- This is one of two pivots on which a robot's elbow housing swings in the fork of its lower arm.
- Datum: the middle plane of the elbow, measured outward along the pivot axis.
- Fork: 100 mm H7 bore from 156 to 208 mm. Its outer face at 208 mm is a boss 196 mm across, with six M10 threads, 21 mm deep, on a 156 mm circle.
- Housing: taper roller bearing 30214 (70 x 125 x 26.25) from 94.75 to 121 mm, with a 1 mm shim outside its inner ring to set the preload.
- Shaft seal 100 x 130 x 12, from 123 to 135 mm.
- Radial load at the bearing: up to 30 kN, swinging to and fro.
- The pivot goes in from outside, and must come out again in a depot without a puller on the bearing.
- Dust and oil mist outside, grease inside. 100 a year.

One turned pin in 42CrMo4 does three jobs along its length. A single diameter of 99.92 mm fits the fork and runs on under the seal lip. It ends in a shoulder at 122 mm that presses on the shim. From there a 69.98 mm journal carries the bearing. This is a push fit, so the shim can move the inner ring and set the preload.

The pin has at least 0.08 mm of play in the fork's bore, so its flange must carry it. The bearing's middle is about 100 mm from the flange's seat. That gives 30,000 x 100 = 3.0 million N mm, or 33 MPa in the hollow section. The journal's root sees about 17 MPa. Strength is ample, so a 50 mm bore runs from the tip to the flange and saves about 1.7 kg. The flange stays closed and keeps dirt out.

The flange is 180 x 12 mm, inside the boss, with six M10 screws on a 156 mm circle. Two M10 threads between them jack the pin out. The screws are of grade 12.9 and tightened to 73 N m, which gives about 36 kN each. At a friction of 0.15 the flange then holds 6 x 36 x 0.15 = 32 kN, against 30. That is too little: even with a torque wrench the screws' pull can fall a quarter short, which leaves 24 kN, and a flange that slips lets the pin knock in its bore. So the part as drawn misses the swinging load. Flange and fork must get twelve such screws on the same circle, which hold 12 x 36 x 0.15 = 65 kN, or 49 at worst, and the jacking threads must move midway between two of them. Both faces must be bare and free of oil, and the screws tightened with a torque wrench.

The model, in CadQuery:

```python
"""Far trunnion. z = 0 is the fork's outer face, 208 mm from the elbow's middle; the pin points to -Z, toward that middle."""

import cadquery as cq

PILOT_PLAY = 0.08
PUSH_PLAY = 0.02
LEAD = 1  # lead-in chamfer
CLEARANCE = {3: 3.4, 4: 4.5, 5: 5.5, 6: 6.6, 8: 9, 10: 11, 12: 13.5, 16: 17.5, 20: 22}  # ISO 273
FORK_FACE = {1: 208, -1: 256}
ELBOW_BEARING, ELBOW_SEAL = (70, 125, 26.25), (100, 130, 12)  # 30214
TRUNNION_FLANGE, TRUNNION_SCREWS = (180, 12), (10, 156, 6)
TRUNNION_BORE = 50  # from the tip to the flange, to save weight
ELBOW_SHIM = (70, 90, 1)
BARREL_HALF = 135

ELBOW_BEARING_X = BARREL_HALF - ELBOW_SEAL[2] - 2 - ELBOW_BEARING[2]  # the shoulders behind the outer rings


def lead_in(r, z, dr, dz, size=LEAD):
    """The two corners of a chamfer at (r, z): first on the face, then on the round."""
    return [(r + dr * size, z), (r, z + dz * size)]


def trunnion_profile(side):
    (flange, thick), pilot, journal = TRUNNION_FLANGE, (ELBOW_SEAL[0] - PILOT_PLAY) / 2, (ELBOW_BEARING[0] - PUSH_PLAY) / 2
    tip = ELBOW_BEARING_X - FORK_FACE[side]
    shoulder = tip + ELBOW_BEARING[2] + ELBOW_SHIM[2]
    return [
        (0, thick),
        *lead_in(flange / 2, thick, -1, -1, 2),
        (flange / 2, 0),
        (pilot, 0),
        *lead_in(pilot, shoulder, -1, 1, 1.5)[::-1],
        (journal, shoulder),
        *lead_in(journal, tip, -1, 1)[::-1],
        (TRUNNION_BORE / 2, tip),
        (TRUNNION_BORE / 2, 0),
        (0, 0),
    ]


profile = trunnion_profile(1)
thick = TRUNNION_FLANGE[1]
size, circle, count = TRUNNION_SCREWS

piece = cq.Workplane("XZ").polyline(profile).close().revolve(360, (0, 0, 0), (0, 1, 0))

# Clearance holes, and two jacking threads between them.
piece = (
    piece.faces(">Z").workplane(origin=(0, 0, thick))
    .polarArray(circle / 2, 0, 360, count)
    .hole(CLEARANCE[size], thick)
)
piece = (
    piece.faces(">Z").workplane(origin=(0, 0, thick))
    .polarArray(circle / 2, 90, 360, 2)
    .hole(size, thick)
)

result = piece
```
